Behind a 2 mm keypad plate this part makes six keys and six lamp windows and keeps liquid off a circuit board. The board is 290 x 40 mm, 7 mm behind the plate. Positions are from its centre. Round plate openings of 15.6 mm lie at (-100, 0), (77, ±10) and (127, 0). Triangular ones, 11.1 mm from centre to corner before rounding, point up and down at (102, ±9). Lamp openings of 3.8 mm lie at (-125, 11), (-125, 0), (-125, -11), (-58, -13), (-27, -13) and (18, -13). Two displays of 37.6 x 19 mm pass through at (-51, 7) and (21, 7), and 5 mm posts at (-112, -15.5), (-15, 12), (89.5, 0) and (138, -15.5). Under each key a snap dome stands 0.43 mm above the board and clicks at 2.6 N after a short travel. Fingers wet with ethanol press the keys. 600 a year.

Separate keys would leave gaps for liquid, so keys, lamp windows and seal are one silicone pressing. Silicone stands ethanol and stays soft.

A 1 mm web covers the board's 290 x 40 mm and lies behind the plate. Silicone adhesive holds it to the plate round its rim only, which stops liquid at its edge and leaves the rest free. It bends as a key sinks. Keys and lamp windows rise 2.5 mm from it, so they stand 0.5 mm proud of the plate. They have 0.3 mm of play round the keys and 0.15 mm round the lamps.

Each key has a conical plunger behind it, 9 mm wide at the web and 3 mm at the tip. The small tip pushes on the dome's middle, and the wide root keeps the plunger from folding. It ends 0.3 mm above the dome, so moulding scatter of 0.2 mm cannot hold a key pressed.

The display windows are 0.4 mm smaller than the displays and grip them as a seal. The 5 mm posts get 4.6 mm holes, so that the web grips them as it grips the displays. Holes of 5.2 mm would slip on freely but leave 0.1 mm all round, and ethanol that runs in round a key could creep behind the plate and through them to the board.

The part in FreeCAD (millimetres):

```python
"""Keymat. Keys and lamp windows on a silicone web; the keys stand 0.5 proud of the keypad plate.

The origin is over the board's centre, on the back of the plate; z points to the front, and the board's face is at z = -7.
"""

import math
import FreeCAD as App
import Part
from FreeCAD import Vector

PAD_T = 2
KEY_D, ROUND_KEYS, ARROW_KEYS = 15, [(-100, 0), (77, 10), (77, -10), (127, 0)], [(102, 9), (102, -9)]
LAMPS = [(-125, 11), (-125, 0), (-125, -11), (-58, -13), (-27, -13), (18, -13)]
DISPLAYS, DISPLAY = [(-51, 7), (21, 7)], (37.6, 19, 8)
PAD_BOARD = (290, 40)
PAD_GAP = 7
DOME_T = 0.08
DOME_RISE = 0.3
TAPE_T = 0.05
PLUNGER_TIP, PLUNGER_ROOT, PLUNGER_GAP = 3, 9, 0.3
KEYS, PLUNGER_Z = ROUND_KEYS + ARROW_KEYS, DOME_RISE + DOME_T + TAPE_T + PLUNGER_GAP - PAD_GAP
PAD_POSTS = [(-112, -15.5), (-15, 12), (89.5, 0), (138, -15.5)]


def block(size, at, z, height):
    """A box centred on a point in plan, standing on z."""
    return Part.makeBox(size[0], size[1], height, Vector(at[0] - size[0] / 2, at[1] - size[1] / 2, z))


def rounds(d, points, z, height):
    return [Part.makeCylinder(d / 2, height, Vector(x, y, z)) for x, y in points]


def round_corners(shape, radius):
    upright = [e for e in shape.Edges if e.BoundBox.ZLength > 0.5]
    return shape.makeFillet(radius, upright)


def arrow_key(at, rotation, height):
    """A three-cornered key about its centre, with one corner pointing along rotation."""
    r = KEY_D * 0.7
    angles = [math.radians(rotation + a) for a in (0, 120, 240)]
    points = [Vector(at[0] + r * math.cos(a), at[1] + r * math.sin(a), 0) for a in angles]
    face = Part.Face(Part.makePolygon(points + points[:1]))
    return round_corners(face.extrude(Vector(0, 0, height)), 1.5)


web = round_corners(block(PAD_BOARD, (0, 0), -1, 1), 2)
# it seals round the displays
web = web.cut([block((DISPLAY[0] - 0.4, DISPLAY[1] - 0.4), q, -2, 3) for q in DISPLAYS])

key_h = PAD_T + 0.5
keys = [arrow_key(ARROW_KEYS[0], 90, key_h), arrow_key(ARROW_KEYS[1], -90, key_h)]
keys += rounds(KEY_D, ROUND_KEYS, 0, key_h)
keys += rounds(3.5, LAMPS, 0, key_h)

plungers = [
    Part.makeCone(PLUNGER_TIP / 2, PLUNGER_ROOT / 2, -1 - PLUNGER_Z, Vector(x, y, PLUNGER_Z))
    for x, y in KEYS
]

pad = web.multiFuse(keys + plungers).removeSplitter()
# it seals round the 5 mm posts too
result = pad.cut(rounds(4.6, PAD_POSTS, -10, 20))
Part.show(result)
```
